When a robot vacuum's dock empties the robot, its blower breathes out through the floor of a round case. Fine dust and carbon from the motor's brushes must be caught there.

- Datum: the case's axis and inner floor (mm).
- The case is 70.8 across inside at the floor and widens slightly upward.
- A collar, 36 across and 11 high, stands in the middle and holds the motor's mount.
- Twelve exhaust slots in the floor lie between radius 20 and 34.5.
- The motor's body begins 16 above the floor.
- About 12 litres of warm air a second, in short runs.
- It is fitted by hand from above, before the motor.
- Quantity: 100,000 a year.

Open-cell foam catches this dust with little resistance and can be squeezed into place, so the filter needs no frame or glue. A flat ring is quickest cut from sheet with a steel-rule die, which costs far less than a mould.

The ring is 72 mm across, 1.2 mm more than the case, and its 35 mm bore stretches over the 36 mm collar. Both edges press on their walls, so air can't slip past them, and all twelve slots are covered.

It is 10 mm thick. That stays just below the top of the collar and leaves 6 mm under the motor, where the air can spread over the whole ring. Its upper face offers π × (35.4² − 18²) = 2,900 mm², so 12 l/s enters at about 4 m/s.

It lies close to a mains motor, so the foam's grade has to be checked for heat and flame.

The model, in build123d:

```python
"""Exhaust filter."""

from build123d import *

DRAFT = 0.6


def disc(d, at=(0, 0), bore=0):
    with BuildSketch() as s:
        with Locations(at):
            Circle(d / 2)
            if bore:
                Circle(bore / 2, mode=Mode.SUBTRACT)
    return s.sketch


def prism(sketch, z0, z1, draft=DRAFT, on=Plane.XY):
    """The sketch, true to size at z0, drawn to z1 and narrowing by the draft on its way."""
    solids = []
    for face in sketch.faces():
        solid = Solid.extrude(face.moved(Location((0, 0, z0))), (0, 0, z1 - z0))
        if draft:
            walls = [f for f in solid.faces() if abs(f.normal_at().Z) < 0.5]
            solid = solid.draft(walls, Plane((0, 0, z0), z_dir=(0, 0, z1 - z0)), draft)
        solids.append(solid.moved(Location(on)))
    return solids[0] if len(solids) == 1 else Compound(solids)


def join(*solids):
    add([s for solid in solids for s in solid.solids()])


def pad(sketch, z0, z1, draft=DRAFT, on=Plane.XY):
    join(prism(sketch, z0, z1, draft, on))


with BuildPart() as p:
    pad(disc(72, bore=35), 0, 10, 0)

result = p.part
```
